- Anchors the wire spring that opens the lid of a small musical box, inside the box's cover.
- Datum: the cover's flat underside. The cover is 0.8 mm nickel silver and will be silver plated; nothing may show outside.
- The spring is 0.7 mm round wire. Its foot lies parallel to the cover, with its axis 0.8 mm below the datum, and is straight for 4.5 mm before it bends 90° into a 38 mm arm.
- With the lid shut, the arm's tip pushes with about 1.0 N parallel to the cover and 0.3 N square to it.
- The spring must go in after plating, without heat, and come out for repair. Its arm must be held at a chosen tilt.
- At least 6 mm is free below the cover.
- 200 a year.

The tip's 1.0 N at 38 mm tries to turn the foot sideways with 38 N mm, so the foot needs a long hole, not a clip. The block is 4 mm long, which uses nearly all of the straight wire, and its 0.75 mm hole runs right through.

The other 0.3 N twists the wire in that hole with about 11 N mm. An M1.2 grub screw from below clamps it at any tilt, and lets the spring go in cold and come out again.

The section is 3 mm square. With the wire 0.8 mm under the cover, 1.8 mm of metal remains below the hole for the screw's thread, and 0.4 mm above it. A screw's hole right through the block would cut away that 0.4 mm and open on the soldered face, where solder can run into the thread and the wire's hole. The screw's hole therefore stops 2.5 mm deep from below, drill point included, so that it ends inside the wire's hole. Its thread is finished with a bottoming tap, as the screw must reach the wire 1.85 mm up.

Nickel silver matches the cover, so the block is soldered on over its 4 x 3 mm face and plated with it. It is sawn from square bar, which leaves only two holes to make in a jig.

The model, in FreeCAD:

```python
"""Spring block. Soldered under the cover; its grub screw takes the lid's spring after plating. z from the cover's underside."""

import math
import FreeCAD as App
import Part
from FreeCAD import Vector


def tan(angle):
    return math.tan(math.radians(angle))


SHEET = 0.8
TOP_Z = 51
LEDGE_H = 0.6
HINGE_Z = TOP_Z + LEDGE_H
LID_SPRING_D = 0.7
LID_SPRING_Z = HINGE_Z - 2.2
SPRING_BLOCK = (4, 3)
GRUB_D = 1.2
GRUB_DEEP = 2.5  # from below, drill point included: it ends inside the wire's hole


def hole(d, at, along, depth, point=False):
    """A hole from a point along a direction, with a drill's point."""
    tool = Part.makeCylinder(d / 2, depth, at, along)
    if point:
        tool = tool.fuse(Part.makeCone(d / 2, 0, d / 2 * tan(31), at + along * depth, along))
    return tool


length, square = SPRING_BLOCK
wire = LID_SPRING_Z - TOP_Z + SHEET
holder = Part.makeBox(length, square, square, Vector(0, -square / 2, -square))
holder = holder.cut(hole(LID_SPRING_D + 0.05, Vector(0, 0, wire), Vector(1, 0, 0), length))
holder = holder.cut(
    hole(GRUB_D, Vector(length / 2, 0, -square), Vector(0, 0, 1), GRUB_DEEP - GRUB_D / 2 * tan(31), point=True)
)

result = holder.removeSplitter()
Part.show(result)
```
